- Wear surface between a light aluminium carriage and the carbon rod, Ø1.5 mm, that both guides and drives it.
- It locates the carriage sideways and against yaw on this rod.
- Datum: rod axis, at the carriage's mid-length.
- The carriage has a 90° groove, open downward and 8.2 mm long. Its flanks are 1.10 mm from the axis, and 0.05 mm of that is for epoxy.
- A Ø1 mm pin crosses the groove at mid-length, its centre 1.5 mm above the axis.
- A fixed rail stands 1.8 mm to one side of the axis.
- A spring presses the rod upward with 3.2 N; the carriage and payload add about 0.3 N.
- Sliding at 10 mm/s, with fine slip at 50 kHz; dry, indoors.
- 300 a year.

Aluminium would wear under a carbon rod that slips 50,000 times a second, so the rod runs on polished 304 stainless. The space from rod to groove is 1.10 − 0.75 = 0.35 mm. Less the epoxy, that calls for 0.3 mm strip, laser-cut and bent once to 90°.

The inside bend radius is 0.5 mm. The rod touches each flank 0.75 mm from the inner corner, so it bears on flat metal and not in the bend.

The liner is 8 mm long. A window through the bend, 3 mm long and reaching 1.2 mm down each flank, lets the cross pin pass. It also leaves a 2.5 mm land at each end. Two spaced lands hold the carriage square to the rod better than one long surface that might touch only in its middle. Narrow strips beside the window keep the lands in one piece, so they are bonded in line.

The part in CadQuery (millimetres):

```python
"""V liner."""

from math import sqrt
import cadquery as cq

ROD_D = 1.5
LINER_T, LINER_BEND, LINER_WING = 0.3, 0.5, 2  # strip, inside radius and flank of the V liner
LINER_L, LINER_LAND, LINER_WINDOW = 8, 2.5, 1.2  # the rod bears on a land at each end

# The middle line of a 90 degree V under the rod, about the rod's axis; it is fitted upside down
apex, reach = -(ROD_D + LINER_T) / sqrt(2), LINER_WING / sqrt(2)
top = apex + reach
corner = LINER_T / sqrt(2)  # from the middle line's apex to the strip's corners
end = corner / 2

liner = (
    cq.Workplane("XZ", origin=(0, LINER_L / 2, 0))
    .polyline([
        (0, apex - corner),
        (reach + end, top - end),
        (reach - end, top + end),
        (0, apex + corner),
        (-reach + end, top + end),
        (-reach - end, top - end),
    ])
    .close()
    .extrude(LINER_L)
)
liner = liner.edges("|Y").edges(cq.selectors.NearestToPointSelector((0, 0, apex + corner))).fillet(LINER_BEND)
liner = liner.edges("|Y").edges("<Z").fillet(LINER_BEND + LINER_T)

# A window through the bend leaves two lands, and lets the keeper pin pass
window = (
    cq.Workplane("XZ")
    .center(0, apex)
    .polygon(4, 2 * LINER_WINDOW * sqrt(2))
    .extrude(LINER_L / 2 - LINER_LAND, both=True)
)

result = liner.cut(window)
```
